This part carries the free end of a ball screw and stops the axis if its drive fails. The datum is the flat seat under the screw's axis, at the end of the thread; minus is toward the nut.

- Screw axis: 50 mm above the seat.
- Bearing support, bought: axis 34 above its foot, foot 88 wide and 26 long, centred at +6, two M8 screws at ±35 across.
- Rubber buffer: 80 wide, 14 high, its back at -28 and its middle 8 above the seat, held by one central M4 screw. It faces the nut.
- Seat: M6 threads at ±14 across and a 6 mm dowel hole at +38 across, all at -17.

The buffer takes up to 70 J in 12 mm. Oil mist and fine dust are present. Three per machine, 600 a year.

The height follows from the two axes: 50 - 34 = 16 mm. The stop load decides the rest. Seventy joules in 12 mm is a mean force of 5.8 kN along the seat, and as rubber pushes harder the more it is squeezed, the peak is about twice that, 11.7 kN. So I use C45 steel, milled from bar and blackened.

The block is 96 mm wide and runs from -28 to +19. Its front face backs the whole buffer, and its rear edge is flush with the bearing support. The 21 mm in front of the support leaves room for the two M6 heads, sunk 7 mm, so the pad can be bolted down first.

Two 6 mm dowels, at ±38 across, secure the stop. The two M6 screws grip with about 2 x 10 kN x 0.15 = 3 kN, which leaves 8.7 kN of the peak. On the seat's one dowel at +38 that would be 8700 / 28 = 311 MPa, too much for a soft pin, and as it stands 38 mm beside the line of the force, the pad would turn about it until the screws meet the walls of their holes. So the pad has a second dowel hole at -38, and I ask the seat's designer for a 6 mm hole to match, at -38 across and -17 along. In each piece the two holes are reamed in one set-up, within 0.02 mm of their places, so that both pins go in and share the load. The pins are hardened, to ISO 8734. Even without the screws' grip, each bears 11700 / 2 / 28 = 209 MPa, which a hardened pin stands well. The M8 holes are tapped right through the 16 mm.

CAD program (build123d, mm):

```python
"""Support pad. The origin lies on the screw's axis at the end of the thread, 50 above the seat; x runs across, y up, and z along the screw, away from the nut."""

from build123d import *

PY = (0, 1, 0)
NY = (0, -1, 0)
PZ = (0, 0, 1)
CUT = Mode.SUBTRACT
G_EIGHTH, G_QUARTER, G_THREE_EIGHTHS, G_HALF = 9.73, 13.16, 16.66, 20.96  # pipe threads
PITCH = {G_EIGHTH: 0.907, G_QUARTER: 1.337, G_THREE_EIGHTHS: 1.337, G_HALF: 1.814, 2.5: 0.45, 3: 0.5, 4: 0.7, 5: 0.8, 6: 1, 8: 1.25, 10: 1.5, 12: 1.75, 16: 2, 30: 3.5}
CLEARANCE = {2.5: 2.9, 3: 3.4, 4: 4.5, 5: 5.5, 6: 6.6, 8: 9, 10: 11, 16: 18}
COUNTERBORE = {3: 6.5, 4: 8, 5: 10, 6: 11, 8: 15}


def pair(half, centre=0):
    return (centre - half, centre + half)


def grid(xs, ys, zs):
    xs, ys, zs = (v if isinstance(v, (list, tuple)) else [v] for v in (xs, ys, zs))
    return [(x, y, z) for x in xs for y in ys for z in zs]


SCREW_H = 50
OVERRUN = 120  # thread beyond the travel
DRIVE_W = 96
DRIVE_BASE = 16
HOUSING_L = 40
BUFFER_L = 25
STOP_FACE = 2
BUFFERS = grid(0, -42, 0)
NUT_HOME = STOP_FACE + BUFFER_L + HOUSING_L / 2  # from the thread's start to the middle of the nut's housing, when it touches the buffer at that end
PAD_FACE, PAD_END = 2 * NUT_HOME - STOP_FACE - OVERRUN, 19  # from the thread's end
PAD_HOLES = grid(pair(14), -SCREW_H, -17)
PAD_DOWELS = grid(pair(38), -SCREW_H, -17)  # for hardened pins, which hold the pad in a stop
SUPPORT = {20: (88, 60, 34, 50, 52, 70, 8, 35, 19, 47, 26, (20, 42, 12)), 10: (60, 39, 22, 32.5, 34, 46, 6, 25, 13, 34, 20, (8, 22, 7))}


def block(x, y, z, mode=Mode.ADD):
    with Locations((min(x), min(y), min(z))):
        Box(abs(x[1] - x[0]), abs(y[1] - y[0]), abs(z[1] - z[0]), align=Align.MIN, mode=mode)


def rods(places, way, d, length, mode=Mode.ADD):
    with Locations(*[Plane(p, z_dir=way) for p in places]):
        Cylinder(d / 2, length, align=(Align.CENTER, Align.CENTER, Align.MIN), mode=mode)


def holes(places, way, d, depth):
    rods(places, way, d, depth, CUT)


def tapped(places, way, thread, depth, pitch=None):
    """Blind threads, drilled three pitches deeper."""
    pitch = pitch or PITCH[thread]
    holes(places, way, thread, depth)
    holes(places, way, round(thread - pitch, 1), depth + 3 * pitch)


def counterbored(places, way, thread, depth, sink):
    holes(places, way, CLEARANCE[thread], depth)
    holes(places, way, COUNTERBORE[thread], sink)


def moved(points, x=None, y=None, z=None):
    """The same pattern on another face."""
    return [tuple(old if new is None else new for old, new in zip(p, (x, y, z))) for p in points]


def free_support_holes(size, rise=0):
    _, _, axis, _, _, across, *_, bearing = SUPPORT[size]
    return grid(pair(across / 2), rise - axis, bearing[2] / 2)


seat = DRIVE_BASE - SCREW_H
with BuildPart() as pad:
    block(pair(DRIVE_W / 2), (-SCREW_H, seat), (PAD_FACE, PAD_END))
    holes(free_support_holes(20), NY, 8, DRIVE_BASE)
    counterbored(moved(PAD_HOLES, y=seat), NY, 6, DRIVE_BASE, 7)
    holes(PAD_DOWELS, PY, 6, DRIVE_BASE)
    tapped(moved(BUFFERS, z=PAD_FACE), PZ, 4, 11)

result = pad.part
```
